Inside a motor's end cap sits an encoder whose round circuit board faces the wiring. The board needs a lid that keeps loose leads off it. Heights are from the board's top face.

- Board: 66 mm across, 1.6 thick, on a metal body of the same diameter.
- Three M2.5 × 10 screws at radius 29.5, at 30°, 150° and 270°, hold lid and board together. Their threads in the body are 8 deep.
- Chips stand up to 2 mm high.
- Two plugs stand 8.5 high and must come out by hand with the lid in place: one 20.9 × 5.5 at (0, 21.8), one 5.9 × 5.5 at (-14, 13.8).
- Leads pass over the lid, so screw heads may not stand out.
- About 105 °C at worst; 3,000 a year.

PBT with 30% glass stands 105 °C and insulates, and one moulding gives lid, skirt and screw posts together. Walls are 2 mm with 1° of draft, and the mould is gated at the skirt's rim.

The inside is 3 mm high, clear of the chips. The skirt reaches 5 mm down, past the board and 3.4 mm over the metal body, so the board's edge is covered. It has about 0.3 mm of play round the board.

Three hollow posts stand on the board and press it down directly, so the lid's roof doesn't bend. Each has a 5.4 mm well with a 2 mm floor. The screw head ends 4.5 mm up, under the 5 mm top, and 6.4 mm of thread engages.

The plug windows leave 2 mm at the ends and 3.5 mm at the sides for fingers. With that room they run into each other and form one stepped opening.

The model, in CadQuery:

```python
"""Encoder cover."""

import cadquery as cq

CLEAR = {2.5: 2.9, 3: 3.4, 4: 4.5, 5: 5.5, 6: 6.6}
MOULD_DRAFT = 1
ENCODER_D = 66
BOARD_SCREW_R = 29.5
BOARD_SCREW_A = 30
SIGNAL_PLUG, SIGNAL_PLUG_AT = (20.9, 5.5, 8.5), (0, 21.8)  # Molex CLIK-Mate 1.25, 14 ways, mated
THERMAL_PLUG, THERMAL_PLUG_AT = (5.9, 5.5, 8.5), (-14, 13.8)  # Molex CLIK-Mate 1.25, 2 ways, mated
COVER_WALL, COVER_SKIRT, COVER_ROOM, COVER_WELL, FINGER_ROOM = 2, 5, 3, 5.4, (4, 7)


def level(z):
    """The workplane at z, facing up."""
    return cq.Workplane("XY", origin=(0, 0, z))


def cover_room():
    """Inside the encoder cover; z = 0 is the top of the board."""
    post = cq.Solid.makeCone(COVER_WELL / 2 + 1.5, COVER_WELL / 2 + 1.7, COVER_ROOM)
    return (
        level(-COVER_SKIRT)
        .circle(ENCODER_D / 2 + 0.35)
        .extrude(COVER_SKIRT + COVER_ROOM, taper=MOULD_DRAFT)
        .copyWorkplane(level(0))
        .polarArray(BOARD_SCREW_R, BOARD_SCREW_A, 360, 3)
        .eachpoint(lambda loc: post.moved(loc), True, "cut")
    )


top = COVER_ROOM + COVER_WALL
well = cq.Solid.makeCone(COVER_WELL / 2, COVER_WELL / 2 + 0.1, COVER_ROOM)
part = (
    level(-COVER_SKIRT)
    .circle(ENCODER_D / 2 + 0.35 + COVER_WALL)
    .extrude(COVER_SKIRT + top, taper=MOULD_DRAFT)
    .faces(">Z")
    .edges()
    .fillet(1)
    .cut(cover_room())
    .copyWorkplane(level(COVER_WALL))
    .polarArray(BOARD_SCREW_R, BOARD_SCREW_A, 360, 3)
    .eachpoint(lambda loc: well.moved(loc), True, "cut")
    .polarArray(BOARD_SCREW_R, BOARD_SCREW_A, 360, 3)
    .circle(CLEAR[2.5] / 2)
    .cutBlind(-COVER_WALL)
)
for plug, at in ((SIGNAL_PLUG, SIGNAL_PLUG_AT), (THERMAL_PLUG, THERMAL_PLUG_AT)):
    opening = cq.Sketch().rect(plug[0] + FINGER_ROOM[0], plug[1] + FINGER_ROOM[1]).vertices().fillet(1.5)
    part = (
        part.copyWorkplane(level(top))
        .pushPoints([at])
        .placeSketch(opening)
        .cutBlind(-COVER_WALL, taper=MOULD_DRAFT)
    )

result = part
```
